- Joins the flow from two tubes into one hose swivel on a pool cleaner.
- Datum: z = 0 at the wide end, on the middle line.
- Socket plate at z = 0, solvent cemented on: outline with a 35.5 mm radius middle and 20.5 mm radius ends, centres 25.5 mm either side. Two round sockets stand on it to z = 20 mm, with 28 mm bores. Their outside tapers by 1°, from 17.7 mm radius at the plate to 17.35 mm at the top.
- Union nut: right-handed moulded 50 x 3 mm thread, 1.5 turns, bottoming on a shoulder 7 mm below the end face. It must not shake loose, yet undo by hand. For a detent, its thread has five notches, 0.7 mm deep and 12° apart.
- On the end face: washer 47 x 33 x 1.5 mm, then a spigot with a 34 mm bore.
- 57 l/min, from one tube at a time; 12 mm debris.
- 100 N pull along the axis; constant knocking.
- Chlorinated water, sun.
- 20,000 a year.

Both the flow and the mould core want a shape that only narrows, so the part is one ASA moulding parted at its wide end. A 24.5 mm skirt, 0.5 mm inside the plate's edge, covers the sockets. A 43 mm funnel then runs from the twin outline to a round neck of 26.5 mm radius, with a 15 mm blend outside. The walls of skirt and funnel are 2.2 mm measured level, which leaves 2.0 mm square to the funnel's steepest slope. The neck's wall grows from 2.5 mm to 4.5 mm just under the nut's shoulder. It cools last there and may sink, so the nut's seat needs a look on the first mouldings.

The whole is 82.5 mm long, with the nut's shoulder at 75.5 mm. The end face closes in to a 34 mm bore, which matches the spigot and leaves a flat ring under the washer.

The thread is 0.95 mm deep and is formed by two slides. A rounded rib, 0.8 mm high, in its first groove makes the nut click over it in the last part of its turn. That holds against the knocks and still undoes by hand. A lug of 19 x 9 x 3 mm on the skirt takes the gate, away from the bonded edge.

CAD program (build123d, mm):

```python
"""Manifold."""

from functools import cache
from math import cos, radians, sin, tan
from build123d import *

WALL, DRAFT, DEEP_DRAFT = 2.5, 0.6, 1
TUBE_OFFSET = 25.5
SLEEVE_START = 399
SLEEVE_LENGTH = 64
SLEEVE_END_R = 20
SLEEVE_BULGE = 15  # the round middle's radius is this much larger than the ends'
SLEEVE_END = SLEEVE_START + SLEEVE_LENGTH
PLATE_T = 2.5
MANIFOLD_START, MANIFOLD_WALL = SLEEVE_END + PLATE_T, 2.2
MANIFOLD_SKIRT, MANIFOLD_FUNNEL, MANIFOLD_NECK, MANIFOLD_NECK_R, NECK_BLEND = 24.5, 43, 8, 26.5, 15
LUG_LENGTH, LUG_H, LUG_T = 19, 9, 3
NUT_START = MANIFOLD_START + MANIFOLD_SKIRT + MANIFOLD_FUNNEL + MANIFOLD_NECK
THREAD_D, THREAD_PITCH, THREAD_LENGTH, THREAD_TURNS = 50, 3, 7, 1.5
THREAD_DEPTH = 0.95
THREAD_ROOT_W = 2
THREAD_CREST_W = 0.8
THREAD_START = 1.3
THREAD_ROOT_R = THREAD_D / 2 - THREAD_DEPTH
NIB_R = 4
NIB_H = 0.8
SWIVEL_BORE = 34


def slope(depth, draft=DRAFT):
    return depth * tan(radians(draft))


def turned(profile):
    """A body of revolution about z, from (radius, height) corners."""
    with BuildPart() as body:
        with BuildSketch(Plane.XZ):
            make_face(Wire.make_polygon(profile).edges())
        revolve(axis=Axis.Z)
    return body.part


def twin(at, radius):
    """The section round both tubes: a round middle, with a round end over each tube."""
    middle = radius + SLEEVE_BULGE
    x = (middle ** 2 - radius ** 2 + TUBE_OFFSET ** 2) / (2 * TUBE_OFFSET)
    y = (middle ** 2 - x ** 2) ** 0.5
    arcs = [[(way * u, way * v, at) for u, v in arc] for way in (1, -1)
            for arc in (((x, -y), (TUBE_OFFSET + radius, 0), (x, y)), ((x, y), (0, middle), (-x, y)))]
    return Face(Wire([Edge.make_three_point_arc(*arc) for arc in arcs]))


def funnel(inset):
    """From the section round both tubes to the round neck."""
    top, r, turn = MANIFOLD_SKIRT + MANIFOLD_FUNNEL, MANIFOLD_NECK_R - inset, 38
    spots = [(r * cos(radians(a)), r * sin(radians(a)), top) for a in (-turn, 0, turn, 90, 180 - turn, 180, 180 + turn, 270, -turn)]
    neck = Face(Wire([Edge.make_three_point_arc(*spots[k:k + 3]) for k in (0, 2, 4, 6)]))
    with BuildPart() as body:
        loft([twin(0, SLEEVE_END_R - inset), twin(MANIFOLD_SKIRT, SLEEVE_END_R - inset - slope(MANIFOLD_SKIRT, DEEP_DRAFT)), neck], ruled=True)
    return body.part


def thread_ridge(root, way):
    """A right-handed moulded thread that starts on +x and stands out from (way 1) or in from (-1) the radius root."""
    flank = (THREAD_ROOT_W - THREAD_CREST_W) / 2 / THREAD_DEPTH
    section = [(root + way * high, side * (THREAD_ROOT_W / 2 - flank * high)) for high, side in ((-0.1, -1), (THREAD_DEPTH - 0.05, -1), (THREAD_DEPTH, 1), (-0.1, 1))]
    with BuildPart() as ridge:
        with BuildLine():
            Helix(THREAD_PITCH, THREAD_PITCH * THREAD_TURNS, root)
        with BuildSketch(Plane.XZ):
            make_face(Wire.make_polygon(section).edges())
        sweep(is_frenet=True)
    return ridge.part


def nib(play=0):
    """A round rib in the first groove of the neck's thread, or with play, a notch for it in the nut's."""
    return Pos(NIB_R - NIB_H - THREAD_ROOT_R, 0, 0) * Solid.make_cylinder(NIB_R + play, THREAD_START + THREAD_PITCH / 2)


@cache
def manifold_room():
    neck, face = MANIFOLD_SKIRT + MANIFOLD_FUNNEL, NUT_START - MANIFOLD_START + THREAD_LENGTH
    with BuildPart() as room:
        add(funnel(MANIFOLD_WALL))
        add(turned([(0, neck), (MANIFOLD_NECK_R - MANIFOLD_WALL - 0.3, neck), (THREAD_ROOT_R - MANIFOLD_WALL, neck + MANIFOLD_NECK - 1),
                    (THREAD_ROOT_R - WALL, face - WALL),
                    (SWIVEL_BORE / 2 + 0.1, face - WALL), (SWIVEL_BORE / 2, face), (0, face)]))
    return room.part


@cache
def manifold_skin():
    neck, shoulder = MANIFOLD_SKIRT + MANIFOLD_FUNNEL, NUT_START - MANIFOLD_START
    face = shoulder + THREAD_LENGTH
    with BuildPart() as skin:
        add(funnel(0))
        add(turned([(0, neck), (MANIFOLD_NECK_R, neck), (MANIFOLD_NECK_R - 0.2, shoulder), (THREAD_ROOT_R, shoulder), (THREAD_ROOT_R, face), (0, face)]))
        fillet(skin.edges().filter_by_position(Axis.Z, neck - 0.1, neck + 0.1), NECK_BLEND)
        with Locations((0, 0, shoulder + THREAD_START)):
            add(thread_ridge(THREAD_ROOT_R, 1))
        with Locations((0, 0, shoulder)):
            add(nib())
        with BuildSketch():
            with Locations((TUBE_OFFSET + SLEEVE_END_R - 1, 0)):
                Rectangle(LUG_H + 1, LUG_T, align=(Align.MIN, Align.CENTER))
        extrude(amount=LUG_LENGTH, taper=DRAFT)
    return skin.part


@cache
def make_manifold():
    with BuildPart() as manifold:
        add(manifold_skin())
        add(manifold_room(), mode=Mode.SUBTRACT)
    return manifold.part


result = make_manifold()
```
